The last axis of a milling robot's wrist is driven by a motor inside the forearm. This shaft takes the drive forward through a hollow shaft to a mitre gear. Datum: end of the motor's shaft, z=0.

- Motor shaft: 19 mm, joined by a keyed sleeve of 19 mm bore that reaches to z=28.
- Hollow shaft: bore 20 mm up to z=354.5, then a washer of 15 mm bore up to 356.
- Needle bearing for a 15 mm shaft, z=356 to 368. The needles run directly on this part.
- Thrust washer and bearing, bore 15.1 mm, z=368 to 373.
- Mitre gear: bore 15 mm, keyed, z=373 to 383.7. It is slid on in place.
- Torque: 16 N m. Speed: up to 7,000 rpm.

The need is 3,000 a year.

The sleeve asks for 19 mm and the hollow shaft leaves 20, so the shaft is 19 mm bright bar for most of its length and only its ends are turned. Between sleeve and needle bearing it spans about 340 mm and would whirl near 20,000 rpm, far above the motor's 7,000.

At z=354.3 it steps down to 15 mm, 0.2 mm short of the washer, so it does not rub there. The needles need a hard track, and C45 can be induction-hardened just there and ground, while the rest stays tough. The track is 15 h6, 14.989 to 15.000 mm. The needles' circle may be as small as 15.016 mm, so they keep at least 0.016 mm of play. A track of 15.012 mm, which suits a pressed-on ring, would leave them 0.004 mm, and the grinding tolerance could use that up. Beyond the track the diameter is 0.04 mm under size, so the mitre gear slides on.

A circlip groove in front of the gear carries no torque. Behind the gear, 16 N m gives 24 MPa in the 15 mm section, before the keyseat's notch. The gear's keyseat runs out at the front end; that of the sleeve is closed.

CAD program (CadQuery, mm):

```python
"""Inner shaft. Here z = 0 is where the mitre gears' axes meet, 401 mm in front of the end of the motor's shaft: a place at z from that end is at z - 401 here."""

import cadquery as cq

FOREARM_LENGTH = 1200
LEAD_IN = 0.5
PLAY = 0.04
KEY = {15: (5, 5, 3), 19: (6, 6, 3.5), 20: (6, 6, 3.5), 28: (8, 7, 4), 30: (8, 5, 3), 48: (8, 5, 3)}  # DIN 6885 by shaft: wide, high, sunk
CIRCLIP = {15: (1, 14.3, 2.2), 20: (1.2, 19, 2.6), 30: (1.5, 28.6, 3.5), 48: (1.75, 45.5, 5), 80: (2.5, 83.5, -7)}  # DIN 471, DIN 472: thick, groove, wide

MOTOR_SHAFT = 40
SMALL_MITRE_FACE = 17.3


def keyseat(shaft, start, end):
    wide, _, sunk = KEY[shaft]
    floor = shaft / 2 - sunk
    return (
        cq.Workplane("YZ", origin=(floor, 0, (start + end) / 2))
        .slot2D(end - start, wide, 90)
        .extrude(sunk + 1)
    )


def clip_groove(size, face, way):
    """The groove of a circlip that bears on a face, on that side of it."""
    thick, root, _ = CIRCLIP[size]
    return (
        cq.Workplane("XY", origin=(0, 0, face))
        .circle(root)
        .circle(root / 2)
        .extrude(way * (thick + 0.1))
    )


ARM_FRONT = 765
CASE_BACK = ARM_FRONT - FOREARM_LENGTH
A6_MOTOR_X = CASE_BACK - 6
HOLLOW_END = -33
THRUST_WASHER = (-46.5, -45)
SMALL_KEY = (17.5, 27.5)
INNER_CLIP = (15, -SMALL_MITRE_FACE, 1)

back = A6_MOTOR_X + MOTOR_SHAFT + 2
shoulder = THRUST_WASHER[0] - 0.2
ground_end = HOLLOW_END + 1
front = -15
front_radius = (15 - PLAY) / 2

result = (
    cq.Workplane("XZ")
    .polyline([
        (0, back),
        (19 / 2 - LEAD_IN, back),
        (19 / 2, back + LEAD_IN),
        (19 / 2, shoulder - LEAD_IN),
        (19 / 2 - LEAD_IN, shoulder),
        (15 / 2, shoulder),  # needles run on the 15, which is hardened and ground to h6
        (15 / 2, ground_end - PLAY / 2),
        (front_radius, ground_end),
        (front_radius, front - LEAD_IN),
        (front_radius - LEAD_IN, front),
        (0, front),
    ])
    .close()
    .revolve(360, (0, 0), (0, 1))
    .cut(clip_groove(*INNER_CLIP))
    .cut(keyseat(19, -396, -376))  # coupling keyseat
    .cut(keyseat(15, -SMALL_KEY[1] - 2.5, -12))  # mitre keyseat
)
```
